Holds the optics and drives of a fibre splicer in place under its deck. Axes in mm: x along the fibres, y rearward, z up from the deck's top; the arc is at (0, 0, 4).
- Deck: seat at z = -3.5; M2.5 screws at (±24.5, 17 and -30), 2 mm pins at (±24.5, 31.5).
- Earth tag, bonds the frame to the arc supply's return: M2.5 screw at (-14, -24, -20), driven rearward and up at 45 degrees.

The rest occurs twice, the second set turned 180 degrees about z:
- Camera: M8 x 0.75, aimed at the arc from the front, 45 degrees below; its nut seats 34 from the arc.
- Micrometer: same thread and seat, parallel, 14 to the right and 3.2 rearward and down at 45 degrees. Pushes 12 N.
- Flexure foot: flat face 30 from the arc, rearward and down at 45 degrees; M2.5 screws at x = 3.5 and 14, 19.2 from the arc along the camera's direction.
- Feed motor: 10 across, axis y = 15, z = -15, front at x = 27.
- Rail: 7 x 36, centred at (40.5, 0), underside z = -16.5, M2 screws 30 apart. Both rails in line.
- 3,000 a year.

Two cameras at 45 degrees suggest a trough with a V-shaped bottom. Each sloping wall is square to one camera, so that camera and its micrometer screw straight in, and the other side's flexure foot bolts flat against the same wall. The walls are 4 mm thick, 30 to 34 mm from the arc.

End walls of 5 mm carry the deck's screws and pins and the motor bores. From them two shelves reach out to x = ±58.5 under the rails.

At this volume a die-casting in aluminium A380 pays, and it leaves only the accurate faces to cut. The rail seats are milled 0.5 mm deep in one pass through both shelves. Both rails then lie at one height and against one flank, which puts them in line. Threads, motor bores and pin holes are drilled in a jig. Notches in the end walls make room for the rails' inner ends and let the leads through.

Where the end walls meet the sloping walls and the shelves, a sharp inside corner would tear the casting and wear its die. A radius of 0.8 mm prevents that and leaves 0.2 mm beside the flexure feet.

The deck's screws enter only 4.5 mm, so their holes are tapped 5 mm deep and drilled 5.9 mm. Drilled 6.4 mm deep, the one at (24.5, 17) would break 0.1 mm into the motor bore; as it is, 0.4 mm of metal stays between them.

The part in CadQuery (millimetres):

```python
"""Frame."""

import math
import cadquery as cq

DRAFT, CAST_DRAFT, CORE_DRAFT = 1, 1.5, 3
FRAME_COVE = 0.8  # inside corners at the end walls; clears the flexure feet
SIDES = (1, -1)
HALF = 61
FIBRE_Z = 4
FRAME_SCREWS = [(s * 24.5, y) for s in SIDES for y in (17, -30)]
DOWELS, DOWEL_D, DOWEL_L = [(s * 24.5, 31.5) for s in SIDES], 2, 6  # set the frame on the deck
SLANT = cq.Plane(origin=(0, 0, FIBRE_Z), xDir=(1, 0, 0), normal=(0, 1, 1))
VEE_IN, VEE_OUT, FRAME_TOP, FRAME_X, FRAME_Y = 30, 34, -3.5, (22, 27), 34
STAND_Z, STAND_H, GRIP = -16, 6.35, 6.35  # the foot is quarter-inch square bar
PUSH_X = 14
FOOT_SCREWS = (3.5, 14)
NOSE_THREAD = (8, 0.75)
LEAD_NOTCH = (24, 5, -8)  # y, width, floor
SHELF_Z = -16.5
SHELF_Y = 7.5
STAGE_X = 40.5
RAIL_L = 36
RAIL_PITCH = 30
MOTOR_AT = (15, -15)
MOTOR_D = 10
RAIL_SEAT, SHELF_TOP = (-3.5, 4), SHELF_Z + 0.5  # milled in one pass; both rails lie against its front flank
HOPPER_TOP = -9


def pad(length, width, z0, z1, draft, x=0, r=0):
    """A block reaching down from z0 to z1, narrowing on the way."""
    outline = cq.Sketch().rect(length, width)
    if r:
        outline = outline.vertices().fillet(r)
    down = cq.Plane(origin=(x, 0, z0), xDir=(1, 0, 0), normal=(0, 0, -1))
    return cq.Workplane(down).placeSketch(outline).extrude(z0 - z1, taper=draft)


def across(points):
    """A side view (y, z) drawn along x."""
    return cq.Workplane("YZ").polyline(points).close().extrude(30, both=True)


def vee(distance):
    """Two faces at 45 degrees, each so far from the fibre."""
    apex = FIBRE_Z - distance * math.sqrt(2)
    return across([(0, apex), (50, apex + 50), (-50, apex + 50)]).edges("<Z").fillet(3)


def notch(y, width, floor):
    lean = -floor * math.tan(math.radians(CORE_DRAFT))
    return across([
        (y + width / 2, floor),
        (y + width / 2 + lean, 0),
        (y - width / 2 - lean, 0),
        (y - width / 2, floor),
    ])


def within(low, high):
    """Selects the edges whose middles lie in a box."""
    return cq.selectors.BoxSelector(low, high)


def hole(at, along, d, depth, wide=None, deep=None):
    """The tool for a drilled hole, widened to a second diameter as far as deep."""
    r = d / 2
    mouth = [(wide / 2, -0.5), (wide / 2, deep), (r, deep)] if wide else [(r, -0.5)]
    tool = (
        cq.Workplane("XZ")
        .polyline([(0, -0.5), *mouth, (r, depth), (0, depth + 0.6 * r)])
        .close()
        .revolve(360, (0, 0, 0), (0, 1, 0))
    )
    return cq.Workplane(obj=tool.val().moved(cq.Plane(origin=at, normal=along).location))


def tapped(at, along, m, depth):
    pitch, drill = {2: (0.4, 1.6), 2.5: (0.45, 2.05), NOSE_THREAD[0]: (NOSE_THREAD[1], 7.2)}[m]
    return hole(at, along, drill, depth + 2 * pitch, m, depth)


def slanted(x, y, z):
    return SLANT.toWorldCoords((x, y, z))


# the casting
hopper = (
    vee(VEE_IN)
    .union(cq.Workplane("XY", origin=(0, 0, HOPPER_TOP)).box(60, 100, 20 - HOPPER_TOP, centered=(True, True, False)))
    .intersect(pad(2 * FRAME_X[0], 90, FRAME_TOP, -50, 2))
    # rounds the sloping walls' top edges, so that the coves run on over them
    .edges(within((-1, -VEE_OUT, HOPPER_TOP - 1), (1, VEE_OUT, HOPPER_TOP + 1)))
    .fillet(FRAME_COVE)
)
for s in SIDES:  # coves along the end walls
    hopper = hopper.edges(within((s * 15, -50, -50), (s * 30, 50, HOPPER_TOP + 0.5))).fillet(FRAME_COVE)
shelf_x = (FRAME_X[0] + 1, STAGE_X + RAIL_L / 2)
shelf = pad(
    shelf_x[1] - shelf_x[0], 2 * SHELF_Y, SHELF_TOP, SHELF_Z - 4.5, CAST_DRAFT, x=sum(shelf_x) / 2, r=1
)
shelf = shelf.faces("<Z").edges().fillet(FRAME_COVE / 2)
frame = (
    pad(2 * FRAME_X[1], 2 * FRAME_Y, FRAME_TOP, -50, DRAFT)
    .intersect(vee(VEE_OUT))
    .cut(hopper)
    .union(shelf)
    .union(shelf.mirror("YZ"))
    # coves beside and under the shelves' roots
    .edges(within((-FRAME_X[1], -SHELF_Y - 1, SHELF_Z - 5), (FRAME_X[1], SHELF_Y + 1, SHELF_Z)))
    .fillet(FRAME_COVE)
    .cut(notch(0, 2 * SHELF_Y, SHELF_TOP))
)
for s in SIDES:
    frame = frame.cut(notch(s * LEAD_NOTCH[0], *LEAD_NOTCH[1:]))

# the rail seat
frame = frame.cut(
    cq.Workplane("XY", origin=(0, sum(RAIL_SEAT) / 2, SHELF_Z))
    .box(2 * HALF, RAIL_SEAT[1] - RAIL_SEAT[0], SHELF_TOP - SHELF_Z, centered=(True, True, False))
)

# the right half of the mechanism, and the left
DOWN = cq.Vector(0, 0, -1)
MOTOR_SLANT = SLANT.toLocalCoords(cq.Vector(0, *MOTOR_AT))
MECHANISM_HOLES = [
    hole((FRAME_X[1], *MOTOR_AT), (-1, 0, 0), 9.7, 7, MOTOR_D, 6.5),
    tapped(slanted(0, 0, -VEE_OUT), SLANT.zDir, NOSE_THREAD[0], 5.6),  # camera
    tapped(slanted(PUSH_X, GRIP / 2, -VEE_OUT), SLANT.zDir, NOSE_THREAD[0], 5.6),  # micrometer
    *[hole(slanted(x, VEE_OUT, STAND_Z - STAND_H / 2), -SLANT.yDir, 2.8, 5) for x in FOOT_SCREWS],
    tapped(slanted(sum(FRAME_X) / 2, VEE_OUT, MOTOR_SLANT.z), -SLANT.yDir, 2.5, 6),
    *[tapped((STAGE_X + s * RAIL_PITCH / 2, 0, SHELF_Z), DOWN, 2, 5.5) for s in SIDES],
]
for tool in MECHANISM_HOLES:
    frame = frame.cut(tool).cut(tool.rotate((0, 0, 0), (0, 0, 1), 180))

FRAME_HOLES = [
    *[tapped((*at, FRAME_TOP), DOWN, 2.5, 5) for at in FRAME_SCREWS],  # one ends just above a motor bore
    # bonds the bare frame, and with it deck and case, to the supply's return
    tapped(slanted(-PUSH_X, 0, -VEE_OUT), SLANT.zDir, 2.5, 5),
    *[hole((*at, FRAME_TOP), DOWN, 1.85, DOWEL_L / 2 + 0.5, DOWEL_D - 0.02, DOWEL_L / 2) for at in DOWELS],
]
for tool in FRAME_HOLES:
    frame = frame.cut(tool)

result = frame
```
